A lathe chuck's top jaw is clamped to its master jaw by two M12 bolts, 25 mm apart, pulling on a nut in a T-slot. The same nut keeps the top jaw in line sideways. Design the nut; 1,200 are needed a year.

Heights are from the underside of the slot's lips:

- Neck of the slot: 14 mm wide, upward from 0.
- Head of the slot: 22 mm wide, floor at -8.5 mm, bottom corners bevelled 3.5 mm at 45°, top corners under the lips rounded 0.5 mm.
- The slot is 62.5 mm long, open at the outer end. Its closed end has corner radii of 7 mm in the head and 4 mm in the neck.
- Groove in the top jaw: 14 mm wide, from the serration's pitch line at 10 mm to its floor at 13 mm.
- Each bolt is tightened to about 45 kN.
- The nut must slide by hand when the bolts are slack, among coolant and fine chips.

Two bolts pull 90 kN into two narrow shoulders, so length matters most. At 46 long and 21 wide, with a 13.94 tongue, the shoulders offer about 280 mm² after the rounded ends: 90,000 / 280 = 320 MPa. Tempered 42CrMo4 of about 30 HRC carries that. The nut is milled from bar and blackened.

The head is 8 high, which leaves 0.5 over the slot's floor. Its 3 mm chamfers clear the bevelled corners. End radii of 7.5 on the head and 4.5 on the tongue are larger than those of the slot, so at the closed end only the rounding under the lips holds the clamped nut off, by about 0.3.

The tongue is 12 high. It passes the pitch line by 2 and stops 1 short of the groove's floor, so it guides the top jaw with 0.06 play and never holds it off its teeth. Both M12 threads go right through.

The part in OpenSCAD (millimetres):

```openscad
// T-nut. Its shoulders lie on z = 0.

$fn = 96;

SLOT_W = 14;  // 8 in jaw face: slot 14, serration 1.5 x 60 deg, two M12 at 25
JAW_BOLT_M = 12;
JAW_BOLT_PITCH = 25;
TNUT_L = 46;
TNUT_W = 21;
TNUT_HEAD = 8;
TNUT_TONGUE = 12;
TNUT_CHAMFER = 3;
TNUT_R = 7.5;
TONGUE_R = 4.5;
TONGUE_PLAY = 0.06;

eps = 0.01;

// Places its children at the corner centres of a rounded rectangle
module corners(l, w, r) {
    for (x = [-1, 1], y = [-1, 1])
        translate([x * (l / 2 - r), y * (w / 2 - r), 0])
            children();
}

module head() {
    hull()
        corners(TNUT_L, TNUT_W, TNUT_R) {
            translate([0, 0, -TNUT_HEAD])
                cylinder(h = TNUT_CHAMFER, r1 = TNUT_R - TNUT_CHAMFER, r2 = TNUT_R);
            translate([0, 0, -TNUT_HEAD + TNUT_CHAMFER])
                cylinder(h = TNUT_HEAD - TNUT_CHAMFER, r = TNUT_R);
        }
}

module tongue() {
    hull()
        corners(TNUT_L, SLOT_W - TONGUE_PLAY, TONGUE_R)
            translate([0, 0, -eps])
                cylinder(h = TNUT_TONGUE + eps, r = TONGUE_R);
}

difference() {
    union() {
        head();
        tongue();
    }
    for (x = [-1, 1])
        translate([x * JAW_BOLT_PITCH / 2, 0, -TNUT_HEAD - 1])
            cylinder(h = TNUT_HEAD + TNUT_TONGUE + 2, d = JAW_BOLT_M);
}
```
